A plush cat's face needs a hard nose that a child can't pull off. We make 30,000 faces a year, one nose on each.

Positions run along the nose's axis from the outer face of the fur; minus is inward.

- It passes through a 4.8 mm hole in fur and backing, 3 mm thick together, to be squeezed to 2.7 mm.
- Behind them it locks into a washer with six springy fingers. Their tips lie 4.8 mm behind the washer's bearing face and leave a 3.7 mm bore.
- A hard floor lies at -9.5 mm or deeper; nothing may touch it.
- An embroidered line ends 3.5 mm below the axis, and the nose hides that end.
- It bears a pull of 90 N.
- It is pushed in by hand from the front and stays for good.

Head and post are one ABS moulding in black, so there is no joint to pull apart. The head is about 9 x 7.6 mm and stands 4.4 mm proud. It is widest 1.4 mm above the fur and so overhangs the end of the embroidered line.

The post fills the 4.8 mm hole at its root and tapers to 3.6 mm, where 90 N over 10.2 mm² gives 9 MPa. Its barb is 4.5 mm across: it still passes the cloth, and catches 0.4 mm of each finger all round. The catch lies at -7.5 mm, which is the squeezed cloth plus the fingers' length. A tapered tip spreads the fingers and ends at -8.9 mm, at least 0.6 mm short of the floor.

The mould parts through the post's axis, so the barb draws without a slide.

The model, in FreeCAD:

```python
"""Nose."""

import FreeCAD as App
import Part
from FreeCAD import Vector

NOSE_OUTLINE = [(0, 100), (60, 88), (97, 42), (86, -15), (46, -68), (0, -100)]
NOSE_ROWS = [(3.2, 2.6, 0), (4.6, 3.8, 1.4), (4, 3.3, 2.9), (2.4, 2, 4), (0.5, 0.4, 4.4)]
POST_D, POST_ROOT_D, POST_L, POST_BARB, POST_GRIP = 3.6, 4.8, 8.9, 0.45, 2.7  # the grip squeezes fur and backing
WASHER_H = 4.8


def both_sides(half):
    return half + [(-a, b) for a, b in half[-2:0:-1]]


def spline(points, **options):
    curve = Part.BSplineCurve()
    curve.interpolate(Points=points, **options)
    return curve


def point_at(curve, share):
    """The point at a share of the curve's length."""
    return curve.value(curve.parameterAtDistance(curve.length() * share, curve.FirstParameter))


def cushion(outline, rows, steps=24, spokes=36):
    """A smooth closed body: the outline scaled to each row and lofted."""
    around = spline([Vector(x, y, 0) for x, y in outline], PeriodicFlag=True)
    along = spline([Vector(*r) for r in rows])
    plan = [point_at(around, k / spokes) for k in range(spokes)]
    net = [[Vector(p.x * r.x / 100, p.y * r.y / 100, r.z) for p in plan]
           for r in (point_at(along, k / steps) for k in range(steps + 1))]
    parameters = [float(k) for k in range(spokes + 1)]
    wires = [Part.Wire([spline(ring, PeriodicFlag=True, Parameters=parameters).toShape()]) for ring in net]
    return Part.makeLoft(wires, True, False, False, 8)


r, catch = POST_D / 2, -POST_GRIP - WASHER_H
barb = [(r, catch), (r + POST_BARB, catch), (r + POST_BARB, catch - 0.3), (r - POST_BARB, -POST_L)]
nose = cushion(both_sides(NOSE_OUTLINE), NOSE_ROWS, steps=10, spokes=24)

# barbed post
profile = [(0, 1), (POST_ROOT_D / 2, 1), (POST_ROOT_D / 2, 0), *barb, (0, -POST_L), (0, 1)]
post = Part.Face(Part.makePolygon([Vector(x, 0, z) for x, z in profile]))
post = post.revolve(Vector(0, 0, 0), Vector(0, 0, 1), 360)

result = nose.fuse(post).removeSplitter()
Part.show(result)
```
